We need posts to hold an equipment deck above the base plate of a mobile robot, four per robot, 800 a year. The deck's underside is 140 mm above the plate's top face.

Plate and deck have 9 mm holes on each post's axis. An M8 screw comes up through the plate and stands 12 mm proud of it; another comes down through the deck and stands 14 mm proud.

The deck also carries the robot's upper body. When somebody leans on a front corner, a front post sees up to 500 N of compression and a rear one up to 300 N of tension. Beside each front post stands a welded steel plate, its face 10 mm from the post's axis. The space is dry, with an occasional splash.

The load is small, so the screws and the neighbour settle the size. A 16 mm bar leaves 4 mm of wall round an M8 thread and stands 2 mm clear of the welded plate. That gap has no room for a weld: a 3 mm fillet along the plate's foot would reach 1 mm under the post and tilt it. On the post's side the bead must therefore leave 20 mm free, centred on the post. At the threaded ends, 500 N on 151 mm² is 3.3 MPa.

I take bright free-cutting steel bar, because the outside then needs no turning: the shop faces it to 140 mm and taps both ends. Length matters most, since four unequal posts would rock the deck, and facing both ends holds it.

The threads are 20 mm deep, so neither screw can bottom before it clamps. A 0.5 mm chamfer takes the burr off each end. Zinc plating is enough against splashes.

The model, in FreeCAD:

```python
"""Pillar."""

import FreeCAD as App
import Part
from FreeCAD import Vector

CHASSIS_Z = 22
CHASSIS_T = 8
FLOOR_Z = CHASSIS_Z + CHASSIS_T
PILLAR_D = 16
PILLAR_THREAD = 20
MIDDLE_Z = 170
PILLAR_L = MIDDLE_Z - FLOOR_Z

pillar = Part.makeCylinder(PILLAR_D / 2, PILLAR_L)
pillar = pillar.makeChamfer(0.5, [e for e in pillar.Edges if isinstance(e.Curve, Part.Circle)])
for z in (0, PILLAR_L - PILLAR_THREAD):
    pillar = pillar.cut(Part.makeCylinder(4, PILLAR_THREAD, Vector(0, 0, z)))

result = pillar
Part.show(result)
```
